The top end of a robot's mast needs a piece that holds the plastic cap with its beacon, about 0.5 kg, and the upper edges of the two shroud halves. The datum is the middle of the cap's screws, and height is from the mast tube's upper end.
- Mast tube: steel, 40 × 60 mm with a 2 mm wall, the 60 mm across the robot, centred 11 mm ahead of the datum. The piece becomes part of it for good.
- Cap: M5 screws from above at ±26 lengthwise and ±56 across.
- Shroud: inner faces at ±82 across. M4 screws come in sideways at ±14 lengthwise, 4 mm above the tube's end.
- Leads for beacon and aerials rise through the tube.
- Inside the shroud, 110 mm is free lengthwise.
- Yearly need: 100.

Screws arrive from above and from both sides, and one flat plate can take them all if its edges reach the shroud. So it is 164 mm wide, edge to edge between the shroud's inner faces, and 76 mm long, enough to surround the cap's screws.

The side screws settle the thickness. An M4 thread in the edge of 8 mm plate has 2 mm of steel above and below it, and its centre falls at the required 4 mm. The same 8 mm gives the four M5 threads 1.6 diameters.

The plate is S235, laser cut, because it is welded to the steel tube. All threads are cut after welding, so neither heat nor spatter spoils them. A 30 mm hole over the tube's middle passes the leads and lies inside the tube's 36 × 56 mm opening, which leaves the weld a full seat.

The model, in build123d:

```python
"""Mast head. Its origin is the middle of the cap's screws, at the height of the mast tube's upper end.

MAST_ROWS, MAST_X and HEAD_X are places on the whole robot; only their differences and widths shape the plate.
"""

from build123d import *

SIDES = (-1, 1)  # left, right; -x is the front
PITCH = {3: 0.5, 4: 0.7, 5: 0.8, 6: 1, 8: 1.25, 10: 1.5, 16: 2}  # ISO 261 coarse
CORE = {3: 2.5, 4: 3.3, 5: 4.2, 6: 5, 8: 6.8, 10: 8.5}


def grid(xs, ys):
    return [(x, y) for x in xs for y in ys]


def pair(half, middle=0):
    return (middle - half, middle + half)


DECK_Z = 535
WALL_T = 8
MAST_ROWS = [(DECK_Z, -492, -314, 122), (786, -489, -327, 122), (846, -488, -334, 127), (943, -485, -347, 85), (1003, -482, -359, 85)]
SHROUD_T = 3
MAST_X = -431
MAST_BORE = 30
HEAD_X = -420
CAP_SCREWS = grid(pair(26), pair(56))
MAST_HEAD, HEAD_EDGE_SCREWS = (76, 2 * (MAST_ROWS[-1][3] - SHROUD_T)), pair(14)
EDGE_TAP = 11
HANGING = (Align.CENTER, Align.CENTER, Align.MAX)


def holes(diameter, spots):
    with Locations(*spots):
        Circle(diameter / 2, mode=Mode.SUBTRACT)


def pilot_depth(size, depth):
    return depth + 3 * PITCH[size]


def tapped(size, depth, places):
    """Blind threads that enter along -z of each place, over a deeper core hole with the drill's point."""
    with Locations(*places):
        Cylinder(size / 2, depth, align=HANGING, mode=Mode.SUBTRACT)
        Cylinder(CORE[size] / 2, pilot_depth(size, depth), align=HANGING, mode=Mode.SUBTRACT)
        with Locations((0, 0, -pilot_depth(size, depth))):
            Cone(0, CORE[size] / 2, CORE[size] * 0.3, align=HANGING, mode=Mode.SUBTRACT)


def place(origin, z=(0, 0, 1), x=None):
    """A place whose z points the given way; its x is +x, or +y where z runs along +x, and -y where z runs along -x."""
    return Plane(origin, x_dir=x or ((0, z[0], 0) if abs(z[0]) > 0.9 else (1, 0, 0)), z_dir=z).location


MAST_HEAD_EDGES = [place((x, s * MAST_HEAD[1] / 2, WALL_T / 2), (0, s, 0)) for s in SIDES for x in HEAD_EDGE_SCREWS]

with BuildPart() as part:
    with BuildSketch():
        RectangleRounded(*MAST_HEAD, 8)
        holes(5, CAP_SCREWS)
        holes(MAST_BORE, [(MAST_X - HEAD_X, 0)])
    extrude(amount=WALL_T)
    tapped(4, EDGE_TAP, MAST_HEAD_EDGES)

result = part.part
```
